The disc of a vacuum butterfly valve carries an O-ring in its rim. This part forms the lower lip of the O-ring's groove and comes off for a new O-ring. Heights are measured up from the disc's underside, with which the part must lie flush.

- The disc offers a spigot 127.88 mm across, a face at 2 mm and eight blind M3 threads on a 136 mm circle.
- The groove's root is 144.1 mm across; its upper lip is at 4.9 mm. The 3.45 mm cord must stay captive, yet have room when squeezed to 2.95 mm.
- The valve's seat has a 150 mm bore from 2 to 3.6 mm, then opens upward at 10 degrees.
- The disc turns 90 degrees about an axis at 13 mm, 1 mm off centre; the farther rim rises. Metal stays 0.3 mm off the seat.
- One bar presses the cord down with 138 N. Breaking a dry cord loose from the seat takes up to 45 N m at the shaft.
- Vacuum, process gas, 150 °C bakes.
- 200 a year.

The ring must hold the cord captive and still swing out of the seat without touching it. It is turned from 304, which stands the vacuum and the bake, and is parted from its blank late.

The lip stands at 1.8 mm, so the groove's mouth is 4.9 − 1.8 = 3.1 mm, narrower than the cord. A hollow of 1.5 mm radius behind the lip gives the squeezed cord room. Its centre lies above the ring's faces, so a ball-nosed cutter reaches all of it from above. The 0.8 mm of steel below it bears two loads on a 1.65 mm lever. One bar gives 138 N over 457 mm of circumference, or 0.3 N/mm. On the rising half the seat also drags a dry cord down onto the lip, with up to 45 000 N mm / (4 × 75² mm²) = 2 N/mm. Together they make about 36 MPa; 304 yields at about 140 MPa when it is at 150 °C.

The rim tapers from 148.9 mm at the lip to 148.3 mm below. As the lower edge rises 3.6 mm to the lead-in, it moves about 0.53 mm outward. The taper leaves 0.32 mm there; a straight rim would leave 0.02 mm.

The 128 mm bore centres on the spigot. Eight countersinks keep the M3 heads flush.

Between sharp edges the lip's top would be 0.24 mm wide, and they could cut the cord that is pressed and dragged against them. Both edges therefore have a 0.1 mm radius. About 0.05 mm of flat is left between them, so the mouth stays at 3.1 mm.

The part in build123d (millimetres):

```python
"""Clamp ring."""

import math
from build123d import *

SUNK_D = 6.3
EDGE = 0.5
DISC_T = 8.5
RING_TOP = 3.6
RING_MOUTH = 3.1
HOLLOW_D = 3
CLAMP_D, CLAMP_LOW_D, CLAMP_BORE, CLAMP_T = 148.9, 148.3, 128, 2  # the lower lip is a ring of its own, tapered to swing clear
CRADLE_AT, CRADLE_FLOOR = 72.8, 0.8  # hollow behind the lower lip
LIP_H = DISC_T - RING_TOP - RING_MOUTH
CLAMP_LIP_R = 0.1  # on both edges of the lip's top, so that they don't cut the cord
CLAMP_CIRCLE = 136
CLAMP_SCREWS = 8
COVER_HOLE = 3.6


def on_circle(d, count):
    """Evenly spaced places that straddle the axes."""
    return [(d / 2 * math.cos(a), d / 2 * math.sin(a)) for a in (math.tau * (k + 0.5) / count for k in range(count))]


bore = CLAMP_BORE / 2
with BuildPart() as ring:
    with BuildSketch(Plane.XZ) as section:
        Polygon((bore, 0), (CLAMP_LOW_D / 2, 0), (CLAMP_D / 2, LIP_H), (CRADLE_AT, LIP_H), (CRADLE_AT, CLAMP_T),
                (bore + EDGE, CLAMP_T), (bore, CLAMP_T - EDGE), align=None)
        with Locations((CRADLE_AT, CRADLE_FLOOR + HOLLOW_D / 2)):
            Circle(HOLLOW_D / 2, mode=Mode.SUBTRACT)
        fillet(section.vertices().sort_by_distance((CLAMP_D / 2, LIP_H))[:2], CLAMP_LIP_R)
    revolve()
    with Locations(Rot(X=180)), Locations(on_circle(CLAMP_CIRCLE, CLAMP_SCREWS)):
        CounterSinkHole(COVER_HOLE / 2, SUNK_D / 2, counter_sink_angle=90)

result = ring.part
```
